Two side plates a year join the elbow shaft of a training arm to its forearm, each carrying up to 20 kN m in its own plane. From the elbow axis, with x along the forearm, a hub with a 160 mm boss has eight M16 bolts on a 224 mm circle, the first at 22.5°, and four 16 mm dowels on the same circle at 0°, 90°, 180° and 270°; two collars, 50 mm thick and 370 mm high, stand at x = 555 and 865, centred on y = 110, each with M16 bolts 135 mm and 16 mm dowels 100 mm above and below that centre. Two lines pass through 25 mm holes at (465, 80) and (465, 140), their clamp needs M6 threads at (390, 48) and (390, 172), and a screwdriver must reach a sensor's two screws, which stand on the upper arm and pass under (13, −147) in turn as the elbow bends.

Nearly all the load lies in the plate's plane, so a flat plate is the lightest simple answer. I laser-cut it from 15 mm 6061-T6, then drill and ream the holes. At the first collar the plate is 370 mm deep; with the four holes there taken out, 20 kN m gives about 75 MPa.

Round the hub the outline is a 250 mm radius, joined by tangents to the forearm's straight edges. Past the second collar it tapers to a 160 mm wide nose at x = 1,000.

The dowels carry the moment and the bolts only clamp. Each hub dowel takes 20 kN m / (4 × 0.112 m) = 45 kN, or 186 MPa of bearing pressure on the plate. The dowel holes are therefore reamed together with the hub and collars, while the bolt holes have clearance. An 8 mm hole gives access to the sensor's screws, one at a time.

CAD program (OpenSCAD, mm):

```openscad
// Elbow cheek.

$fn = 360;

ELBOW_OFFSET = 110;  // the elbow axis lies inside both booms, so that they can fold
LINE_HOLE = 25;
LINE_SPACING = 60;

// The elbow's hub
boss_d = 160;
hub_bolt_hole = 17.5;  // M16
hub_bolts = 8;
hub_pcd = 224;
hub_dowel = 16;

cheek_t = 15;
spigot_d = 230;
vane_encoder_d = spigot_d + 2;
READ_HEAD_SCREWS = [30, 26];
READ_HEAD_GAP = 1;
read_head_hole = 8;

// The lower boom
boom_start = 530;
collar_h = 370;
collars = [555, 865];
boom_bolt = 16;
boom_dowel = 16;

COLLAR_T = 50;
COLLAR_BOLT_Y = 135;
COLLAR_DOWEL_Y = 100;
ELBOW_R = 250;
ELBOW_NOSE = 1000;
ELBOW_NOSE_W = 160;
GRIP_SCREWS = 124;
grip_screw = 6;
CHEEK_GRIP_X = 390;
CHEEK_WAY_X = 465;

// A bolt circle.
module ring(pcd, count, d, start = 0) {
    for (k = [0 : count - 1])
        rotate(start + 360 * k / count)
            translate([pcd / 2, 0])
                circle(d = d);
}

// A cheek's pilot, and its holes for bolts and dowels.
module hub_seat() {
    circle(d = boss_d + 0.4);
    ring(hub_pcd, hub_bolts, hub_bolt_hole, 180 / hub_bolts);
    ring(hub_pcd, 4, hub_dowel);
}

module hole_pairs(places, across, d) {
    for (x = places, side = [1, -1])
        translate([x, ELBOW_OFFSET + side * across])
            circle(d = d);
}

module cheek_holes() {
    hole_pairs(collars, COLLAR_BOLT_Y, boom_bolt + 0.5);
    // They carry the boom's moment; the screws only hold the cheek on.
    hole_pairs(collars, COLLAR_DOWEL_Y, boom_dowel);
}

module outline() {
    low = ELBOW_OFFSET - collar_h / 2;
    high = ELBOW_OFFSET + collar_h / 2;
    last = collars[1] + COLLAR_T / 2;
    hull() {
        circle(r = ELBOW_R);
        polygon([[0, 0], [boom_start, low], [boom_start, high]]);
    }
    polygon([
        [0, 0],
        [boom_start, low],
        [last, low],
        [ELBOW_NOSE, ELBOW_OFFSET - ELBOW_NOSE_W / 2],
        [ELBOW_NOSE, ELBOW_OFFSET + ELBOW_NOSE_W / 2],
        [last, high],
        [boom_start, high]
    ]);
}

// From the elbow axis, which is its origin, to the lower boom's collars.
module elbow_cheek() {
    linear_extrude(height = cheek_t)
        difference() {
            outline();
            hub_seat();
            cheek_holes();
            hole_pairs([CHEEK_GRIP_X], GRIP_SCREWS / 2, grip_screw);
            hole_pairs([CHEEK_WAY_X], LINE_SPACING / 2, LINE_HOLE);
            // turning the elbow brings it over the read head's screws
            rotate(270)
                translate([vane_encoder_d / 2 + READ_HEAD_GAP + READ_HEAD_SCREWS[0], READ_HEAD_SCREWS[1] / 2])
                    circle(d = read_head_hole);
        }
}

elbow_cheek();
```
